The rear port corner of an underwater robot's flooded skin, to a given outer surface, guides one thruster's jet out to the side. Coordinates run to port, aft and up from the keel under the hull's middle. In front it is bonded to the next section at 164.5 aft, which has 4.3 mm sockets, 5.5 mm deep, at (40, 6), (203, 110) and (204, 152), port and up. The second is round; the first and third are slots, 1.5 and 0.3 mm longer than wide, that point to it. Behind, it meets the stern along a line straight across at 308 aft, from the middle to 129 port, and from there along an arc through (129, 308), (190, 337) and (262, 348). Along the keel it ends 0.5 mm from the middle, beside its mirror image. It is screwed down to a frame, top at 143, at (186, 240), and up to a plate, underside at 38, at (120, 200). The thruster's 78 mm outlet is centred at (184, 314, 102) and blows forward and outward, 40 degrees off the hull's length. A deck covers the opening in the top and laps 11 mm over its edge. A deck catch hooks on at (158, 205) and lets go at up to 45 N. Lengths may change by 0.3 %. We need 30 a year.

A double-curved skin with a tunnel through it, 30 times a year, suits sintering: no mould, and undercuts don't matter. The skin and the tunnel wall are 3 mm of PA12, sanded and painted. The skin floods, so it needs strength only for handling.

The tunnel starts 81 x 80 mm, a little larger than the thruster's outlet, so no edge stands in the jet. Where it leaves the skin at a slant, the two surfaces would run out to a feather edge, so the lip is rounded to 0.8 mm.

The front edge thickens inward to a bonding face 8 mm wide. Three 4 mm pegs locate it while the adhesive sets.

At 240 mm from the middle, 0.3 % is 0.7 mm. Both screws therefore pass through slots with 1.5 mm of play either way. A keeper 22 mm wide under the deck opening takes the catch.

CAD program (FreeCAD, mm):

```python
"""Port haunch."""

import math
import FreeCAD as App
import Part
from FreeCAD import Vector

TOP, WALL, HULL_SECTIONS, SEAM_GAP = 167, 3, 40, 1
HULL_FORE = [
    [(0, 370, TOP), (45, 369, TOP), (76, 362, TOP), (96, 350, TOP), (113, 334, TOP), (125, 319, TOP), (141, 294, TOP), (163, 248, TOP), (178, 205, TOP), (184, 155, TOP), (184, 70, TOP)],
    [(0, 381, TOP), (45, 381, TOP), (78, 378, TOP), (105, 371, TOP), (128, 355, TOP), (145, 338, TOP), (163, 310, TOP), (185, 258, TOP), (197, 208, TOP), (201, 155, TOP), (201, 70, TOP)],
    [(0, 391, TOP), (48, 391, TOP), (72, 390, 166), (122, 416, 141), (170, 443, 117), (188, 421, 124), (209, 355, 145), (236, 280, 148), (220, 215, 154), (215, 160, 156), (215, 70, 156)],
    [(0, 390, 157), (48, 390, 157), (72, 388, 156), (122, 415, 135), (173, 446, 111), (195, 426, 113), (229, 355, 124), (259, 283, 126), (224, 222, 139), (211, 160, 148), (212, 70, 148)],
    [(0, 380, 102), (48, 380, 102), (78, 372, 102), (122, 399, 102), (174, 446, 102), (197, 426, 102), (231, 355, 100), (261, 283, 100), (218, 225, 100), (205, 160, 100), (205, 70, 100)],
    [(0, 389, 48), (48, 389, 49), (78, 386, 53), (122, 409, 68), (173, 444, 90), (195, 424, 88), (226, 355, 72), (251, 283, 74), (214, 222, 66), (208, 160, 56), (208, 70, 54)],
    [(0, 390, 38), (48, 390, 39), (78, 387, 43), (122, 409, 58), (168, 438, 80), (188, 418, 74), (208, 352, 50), (226, 280, 48), (202, 215, 38), (200, 160, 28), (202, 70, 24)],
    [(0, 345, 18), (45, 345, 18), (75, 342, 20), (105, 342, 28), (133, 345, 36), (152, 335, 37), (168, 300, 31), (180, 245, 22), (178, 200, 14), (176, 155, 9), (178, 70, 7)],
    [(0, 280, 0), (36, 280, 0), (58, 278, 0), (80, 272, 0), (98, 264, 0), (111, 252, 0), (124, 235, 0), (136, 205, 0), (143, 175, 0), (146, 140, 0), (146, 70, 0)],
    [(0, 240, 0), (28, 240, 0), (45, 238, 0), (60, 234, 0), (74, 228, 0), (85, 219, 0), (95, 205, 0), (104, 185, 0), (110, 162, 0), (113, 132, 0), (113, 70, 0)]]
HAUNCH = {(1, 7): (10, 10, 0), (2, 6): (10, 0, 8), (2, 7): (28, 12, 8), (2, 8): (0, 0, 3), (3, 6): (6, 0, 10), (3, 7): (16, 14, 16), (4, 7): (4, 16, 18),
          (5, 6): (-4, 0, 0), (5, 7): (-26, 14, 12), (5, 8): (-12, 0, 6), (6, 6): (-8, 0, 0), (6, 7): (-32, 8, 4), (6, 8): (-20, 0, 4), (6, 9): (-6, 0, 2), (7, 0): (0, 6, -4), (7, 1): (0, 6, -4), (7, 7): (-22, 0, 0), (7, 8): (-20, 0, 0), (7, 9): (-8, 0, 0)}
SEAM = [(129, 308), (190, 337), (262, 348)]  # arc between the nose or stern and a side shell
DECK_EDGE = [(0, 378), (40, 377), (88, 352), (130, 312), (156, 262), (174, 215), (179, 184), (203, 168), (223, 136), (223, 98), (205, 68), (191, 48), (191, 20)]
FLANK_Y, BOND_W, BOND_LINE = 164.5, 8, 0.1  # nose, sides and stern are larger than the printer's room: bonded sections, filled and painted over
PEG, PEG_BOSS = (4, 5), (10, 14)  # diameter and length; three pegs locate each bonded joint
SIDE_PEGS = [(40, 6), (203, 110), (204, 152)]
SHELL_PLAY = 1.5  # a side's outer screws stand in slots, which take up 0.3 % of its length either way
DECK_LAP = 11
DECK_RIM_UNDER = [(-1.5, -4), (5.9, 1.4), (11, 3.9), (16, 5)]
DECK_UNDER = TOP + DECK_RIM_UNDER[-1][1]
CATCHES = [(37, 356, 74), (158, 205, 15)]
CATCH_ARM = (1.8, 18, 20)
CATCH_PLAY = 0.5
BARB = 2
BARB_SLOPE = 30
KEEPER = (9, 22)
DUCT_X = 155
DUCT_Y = 117
BULGE_R = 61
TUNNEL_ANGLE, TUNNEL_AT = 40, (108, 404)
THRUST_Z = 102
FLANK_MOUTH = [(120, 0, 0, 40.5, 40), (160, -2, 9, 44, 34), (200, -5, 18, 49, 28), (290, -8, 21, 52, 26)]
HAUNCH_LIP = 0.8  # radius round the haunch's mouth, where tunnel and skin would run out to a feather edge
SHOULDER_SCREW = (186, 240)
SHOULDER_SEAT = 6
BELLY_SCREW, BELLY_SEAT = (120, 200), 35
CHASSIS_Z = 38
FRAME_Z = 140
SHEET = 3.04
FRAME_TOP = FRAME_Z + SHEET
CLEAR_4 = 4.5


def rod(start, end, d):
    return Part.makeCylinder(d / 2, (end - start).Length, start, end - start)


def block(x, y, z):
    """A box between two values along each axis."""
    return Part.makeBox(x[1] - x[0], y[1] - y[0], z[1] - z[0], Vector(x[0], y[0], z[0]))


def knots(count):
    return [0] * 3 + list(range(count - 2)) + [count - 3] * 3


def blend(points, t):
    """The point at t on the cubic B-spline of these control points."""
    u, k = knots(len(points)), min(int(t), len(points) - 4) + 3
    d = list(points[k - 3:k + 1])
    for r in (1, 2, 3):
        for j in range(3, r - 1, -1):
            d[j] = d[j - 1] + (d[j] - d[j - 1]) * ((t - u[j + k - 3]) / (u[j + 1 + k - r] - u[j + k - 3]))
    return d[3]


def ring(half):
    """A closed curve from the control points of its port half."""
    spans = len(half) - 3
    edges = []
    for s in (1, -1):
        curve = Part.BSplineCurve()
        curve.buildFromPolesMultsKnots([Vector(s * p.x, p.y, p.z) for p in half], [4] + [1] * (spans - 1) + [4],
                                       [float(k) for k in range(spans + 1)], False, 3)
        edges.append(curve.toShape())
    return Part.Wire(edges)


def hull(depth=0):
    """The hull's body, that far under the skin."""
    net = [[Vector(x, -y, z) for x, y, z in row] + [Vector(*p) + Vector(*HAUNCH.get((i, j), (0, 0, 0))) for j, p in reversed(list(enumerate(row)))] for i, row in enumerate(HULL_FORE)]
    spans, columns, rows = len(net) - 3, list(zip(*net)), []
    row = lambda t: [blend(c, min(max(t, 0), spans)) for c in columns]
    fine = [row(spans * k / 140) for k in range(141)]
    run = [0]
    for a, b in zip(fine, fine[1:]):
        run.append(run[-1] + math.hypot(*((q - p).Length for p, q in zip(a, b))))
    for k in range(HULL_SECTIONS + 1):
        far = run[-1] * k / HULL_SECTIONS
        i = min(sum(r <= far for r in run), 140) - 1
        t = spans * (i + (far - run[i]) / (run[i + 1] - run[i])) / 140
        here, above, below = row(t), row(t - 0.3), row(t + 0.3)
        if k in (0, HULL_SECTIONS):
            inward = [Vector(0, 0, 1 if k else -1)] * len(here)
        else:
            along = [Vector(1, 0, 0), *(b - a for a, b in zip(here, here[2:])), Vector(-1, 0, 0)]
            inward = [a.cross(q - p).normalize() for a, p, q in zip(along, above, below)]
        rows.append(ring([p + n * depth for p, n in zip(here, inward)]))
    return Part.makeLoft(rows, True, False, False, 8)


def inset_ring(edge, inset, z):
    """The level curve that far inside an edge, which is given by the control points of its port half from fore to aft."""
    half = [Vector(x, y, z) for x, y in edge]
    along = [Vector(1, 0, 0), *(b - a for a, b in zip(half, half[2:])), Vector(-1, 0, 0)]
    return ring([p + Vector(-a.y, a.x, 0).normalize() * inset for p, a in zip(half, along)])


def hatchway():
    """The opening in the hull that the deck covers."""
    edge = [(x, -y) for x, y in DECK_EDGE] + DECK_EDGE[::-1]
    return Part.Face(inset_ring(edge, DECK_LAP, TOP - 9)).extrude(Vector(0, 0, 20))


def tunnel_point(along, outward=0, up=0):
    """A point in the slanted tunnel's frame: along it toward its mouth in the side, outward and up."""
    sin, cos = math.sin(math.radians(TUNNEL_ANGLE)), math.cos(math.radians(TUNNEL_ANGLE))
    way, out = Vector(sin, -cos, 0), Vector(cos, sin, 0)
    return Vector(TUNNEL_AT[0], TUNNEL_AT[1], THRUST_Z + up) + way * along + out * outward


def tunnel(sections, wall=0, past=(0, 0)):
    shifts = [past[0], *[0] * (len(sections) - 2), past[1]]
    wires = []
    for (s, out, up, w, h), more in zip(sections, shifts):
        s += more
        ellipse = Part.Ellipse(tunnel_point(s, out + w + wall, up), tunnel_point(s, out, up + h + wall), tunnel_point(s, out, up))
        wires.append(Part.Wire([ellipse.toShape()]))
    return Part.makeLoft(wires, True, False, False, 8)


def end_zone():
    """All that lies beyond the seam round the stern, on the port hand."""
    port = [Vector(x, y, -10) for x, y in SEAM]
    rest = [port[-1], Vector(300, port[-1].y, -10), Vector(300, 460, -10), Vector(0, 460, -10), Vector(0, port[0].y, -10), port[0]]
    edges = [Part.Arc(*port).toShape()] + Part.makePolygon(rest).Edges
    return Part.Face(Part.Wire(edges)).extrude(Vector(0, 0, TOP + 20))


def slot(x, y, z, d, play):
    """An upright hole between two heights, drawn out fore and aft by the play."""
    r, low = d / 2, z[0]
    a, b = Vector(x + r, y + play, low), Vector(x - r, y + play, low)
    c, e = Vector(x - r, y - play, low), Vector(x + r, y - play, low)
    edges = [Part.Arc(a, Vector(x, y + play + r, low), b), Part.LineSegment(b, c),
             Part.Arc(c, Vector(x, y - play - r, low), e), Part.LineSegment(e, a)]
    return Part.Face(Part.Wire([edge.toShape() for edge in edges])).extrude(Vector(0, 0, z[1] - low))


def top_well(x, y, seat, play):
    """Boss and counterbore of an M4 screw that goes down into a frame."""
    boss = rod(Vector(x, y, FRAME_TOP), Vector(x, y, TOP + 5), 13 + 2 * play)
    return boss, [slot(x, y, (seat, TOP + 6), 9, play), slot(x, y, (FRAME_TOP - 0.1, TOP), CLEAR_4, play)]


def side_joint():
    """Where the pegs of a haunch enter the flank, and their way."""
    return [(Vector(x, FLANK_Y, z), Vector(0, -1, 0)) for x, z in SIDE_PEGS]


def peg_bosses(joint):
    d, length = PEG_BOSS
    return [rod(p - way * (length / 2), p + way * (length / 2), d) for p, way in joint]


def peg(p, way):
    d, length = PEG
    profile = [(0, -1), (d / 2, -1), (d / 2, length - 0.6), (d / 2 - 0.6, length), (0, length), (0, -1)]
    face = Part.Face(Part.makePolygon([p + Vector(r, 0, 0) + way * h for r, h in profile]))
    return face.revolve(p, way, 360)


def on_barb(x):
    """The point of the sloping face on which a catch and its keeper meet, that far outside the keeper's face."""
    return x, -CATCH_ARM[2] - x * math.tan(math.radians(BARB_SLOPE))


def keeper():
    """It hangs from the hatchway's edge, and its upper corner leads the barb in."""
    (deep, wide), top, (toe, low) = KEEPER, TOP - 1 - DECK_UNDER, on_barb(BARB + CATCH_PLAY)
    profile = [on_barb(0), (toe, low), (deep / 2, low), (deep, top - WALL), (deep, top), (toe, top), (0, top - 2 * toe), on_barb(0)]
    part = Part.Face(Part.makePolygon([Vector(x, -wide / 2, z) for x, z in profile])).extrude(Vector(0, wide, 0))
    x, y, heading = CATCHES[1]
    part.Placement = App.Placement(Vector(x, y, DECK_UNDER), App.Rotation(Vector(0, 0, 1), heading))
    return part


def bulge():
    """The skin's swelling round the duct."""
    duct = Vector(DUCT_X, DUCT_Y, TOP - 0.5)
    inner, low, high, outer = [duct + Vector(r, 0, z) for r, z in ((BULGE_R - 14, -24), (0, -24), (0, 0), (BULGE_R, 0))]
    edges = Part.makePolygon([inner, low, high, outer]).Edges
    edges.append(Part.Arc(outer, duct + Vector(BULGE_R - 3, 0, -14), inner).toShape())
    return Part.Face(Part.Wire(edges)).revolve(duct, Vector(0, 0, 1), 360)


well_boss, well_bores = top_well(*SHOULDER_SCREW, FRAME_TOP + SHOULDER_SEAT, SHELL_PLAY)
belly_boss = slot(*BELLY_SCREW, (-5, CHASSIS_Z), 16, SHELL_PLAY)
belly_bores = [slot(*BELLY_SCREW, (-10, BELLY_SEAT), 10, SHELL_PLAY), slot(*BELLY_SCREW, (0, CHASSIS_Z + 1), CLEAR_4, SHELL_PLAY)]

# the room inside, less the bonding flange, the tunnel's wall and the bosses
room = hull(WALL).common(block((-5, 300), (-360, 360), (-10, 190)))
room = room.cut(block((-9, 310), (FLANK_Y - WALL, FLANK_Y + WALL), (-15, 195)).cut(hull(BOND_W)))
room = room.cut(tunnel(FLANK_MOUTH, WALL))
for boss in [*peg_bosses(side_joint()), well_boss, belly_boss]:
    room = room.cut(boss)

# the shell from the bonded joint to the stern's seam
part = hull().fuse(bulge())
part = part.common(block((SEAM_GAP / 2, 300), (FLANK_Y + BOND_LINE, 355), (-10, 190)))
part = part.cut(end_zone()).cut(room).cut(hatchway())
part = part.fuse(keeper())
part = part.cut(tunnel(FLANK_MOUTH, past=(-0.3, 1)))
for bore in well_bores + belly_bores:
    part = part.cut(bore)
for p, way in side_joint():
    part = part.fuse(peg(p, way))
part = part.removeSplitter()

outside = Part.Vertex(tunnel_point(*FLANK_MOUTH[-1][:3]))
mouth = min((e for e in part.Edges if e.isClosed()), key=lambda e: e.distToShape(outside)[0])
result = part.makeFillet(HAUNCH_LIP, [mouth])
Part.show(result)
```
